- Holds the four knobs with which a student drives a small robot arm, one for each axis.
- Potentiometers: body 16.5 mm across and 8.5 mm deep, under the panel; M7 bush 7 mm long, held by a nut and washer 2.5 mm high together; locating tab 0.9 × 2.4 mm, 7.8 mm from the shaft. Solder lugs reach 17.5 mm to one side, at right angles to the tab.
- Knobs: 15 mm across. Fingers must turn one without touching the next.
- It stands loose on a desk on four rubber feet, 20 mm across and 10 mm high.
- A hand may press on a knob with 10 N; the panel mustn't tip or bottom out.
- Yearly need: 5.

Finger room sets the length. Shafts 30 mm apart leave 15 mm between knobs, and four of them with feet outside the row make a panel of 150 × 48 mm. The lugs, 17.5 mm long, stay under its 24 mm half-width.

It is laser-cut from 3 mm acrylic. Panel, washer and nut take 5.5 mm of the 7 mm bush. Each shaft has a 7.3 mm hole and, beside it, a 3 mm hole for the locating tab, which stops the body turning with the knob.

The feet sit 11 mm in from the edges, at the centres of the 11 mm corner radii. All four knobs lie inside them, so a press can't tip the panel.

The bodies hang 1.5 mm above the desk. With 10 N at mid-span over 128 mm the sheet sags about 1.3 mm (taking 3 GPa), which leaves about 0.2 mm. The give of the rubber may use that up, so a hard press is still to be tested.

CAD program (CadQuery, mm):

```python
"""Control panel."""

import cadquery as cq

T = 3  # acrylic sheet
POT_HOLE = 7.3
POT_TAB = 7.8
POT_TAB_HOLE = 3
POT_PITCH = 30
PANEL_L = 150
PANEL_W = 48
PANEL_FOOT_INSET = 11


panel = (
    cq.Workplane("XY")
    .box(PANEL_L, PANEL_W, T, centered=(True, True, False))
    .edges("|Z")
    .fillet(PANEL_FOOT_INSET)
    .faces(">Z")
    .workplane(origin=(0, 0, 0))
    .rarray(POT_PITCH, 1, 4, 1)
    .hole(POT_HOLE)
    .faces(">Z")
    .workplane(origin=(POT_TAB, 0, 0))
    .rarray(POT_PITCH, 1, 4, 1)
    .hole(POT_TAB_HOLE)
)

result = panel
```
